- Panel of a power-driven door that slides up in front of a welding area. It stops spatter and flash.
- Datum: centre line and top of the sill, with the door shut.
- It runs between posts 1,190 apart and must cover up to a fixed front panel whose lower edge is at 707.
- Four guide carriages behind it at x ±573, heights 225 and 622, each with four M4 threads on a 26 square.
- Two stiffening bars behind it, 1,100 long, at heights 12 and 578, with M4 threads at x ±8, ±150, ±292 and ±434.
- A plastic edge strip in front uses the lower bar's screws, and one more at x ±576, beyond the bar.
- A switch magnet behind, two M4 screws at x 540, heights 32 and 68.
- Panel mass at most 10 kg: its weight adds to the closing force.
- 20 a year.

Weight is the first limit, since a heavy door presses harder on a trapped hand. A 4 mm sheet of 5052-H32 weighs 1,184 x 713 x 4 mm³ x 2.68 g/cm³ = 9.0 kg. The same panel in steel would weigh about 27 kg. Sheet metal also stops both flash and spatter.

The width leaves 3 to each post. The height leaves 2 above the sill and laps the fixed panel by 8, so no straight gap remains at the top.

One laser cut makes outline and holes; there are no bends, because the bars stiffen the sheet. The holes for carriages and bars are 5.5 for M4 screws. That play lets the carriages find their own line on two rails over a metre apart.

The magnet's screws and the outermost edge screws have nothing behind the sheet to hold them, so those four holes are tapped M4 in the 4 mm itself. The panel is anodised.

CAD program (build123d, mm):

```python
"""Door skin, drawn flat: x from the centre line, y up from the panel's lower edge, z from the back face to the front.

With the door shut that edge is 2 above the sill, so heights from the sill are 2 more than y.
The constants in Z are heights above the floor with the door fully up, 680 above its shut place.
"""

from build123d import *

GUIDE_15 = (15, 15, 4, 5.3, 28, 34, 61, 26, 5)
DOOR_HALF = 592
DOOR_Z0 = 1592
DOOR_Z1 = 2305
DOOR_T = 4
DOOR_TRAVEL = 680
DOOR_BAR = 20
EDGE_X = 292
EDGE_PITCH = 142
DOOR_SCREW_X = [side * EDGE_X + EDGE_PITCH * k for side in (-1, 1) for k in range(-2, 3)]
GUIDE_X = 573
DOOR_CARRIAGE_Z = (1815, 2212)
LIFT_Z = 1465
LUG_Z = LIFT_Z + DOOR_TRAVEL + 33
DOOR_BAR_Z = (DOOR_Z0 + DOOR_BAR / 2, LUG_Z - DOOR_BAR / 2)
DOOR_SWITCH_Z = 960
MAGNET_X = 540
MAGNET_Z = DOOR_SWITCH_Z + DOOR_TRAVEL
MAGNET_SCREW = 18
CUT = Mode.SUBTRACT


def both(v, middle=0):
    return (middle - v, middle + v)


def grid(xs, ys):
    return [(x, y) for x in xs for y in ys]


def corners(dx, dy, x=0, y=0):
    return grid(both(dx, x), both(dy, y))


def datum(u, v):
    """A sketch plane that takes the station's own sizes, with the piece's origin at u, v."""
    return Plane((-u, -v, 0))


def rect(x0, x1, y0, y1, r=0, mode=Mode.ADD):
    with Locations(((x0 + x1) / 2, (y0 + y1) / 2)):
        if r:
            RectangleRounded(abs(x1 - x0), abs(y1 - y0), r, mode=mode)
        else:
            Rectangle(abs(x1 - x0), abs(y1 - y0), mode=mode)


def circles(d, points):
    with Locations(*points):
        Circle(d / 2, mode=CUT)


DOOR_CARRIAGE_SCREWS = [p for x, z in grid(both(GUIDE_X), DOOR_CARRIAGE_Z) for p in corners(GUIDE_15[7] / 2, GUIDE_15[7] / 2, x, z)]

with BuildPart() as piece:
    with BuildSketch(datum(0, DOOR_Z0)):
        rect(*both(DOOR_HALF), DOOR_Z0, DOOR_Z1, 3)
        circles(5.5, DOOR_CARRIAGE_SCREWS + grid(DOOR_SCREW_X[1:-1], DOOR_BAR_Z))
        circles(4, grid(both(DOOR_SCREW_X[-1]), DOOR_BAR_Z[:1]) + grid([MAGNET_X], both(MAGNET_SCREW, MAGNET_Z)))
    extrude(amount=DOOR_T)

result = piece.part
```
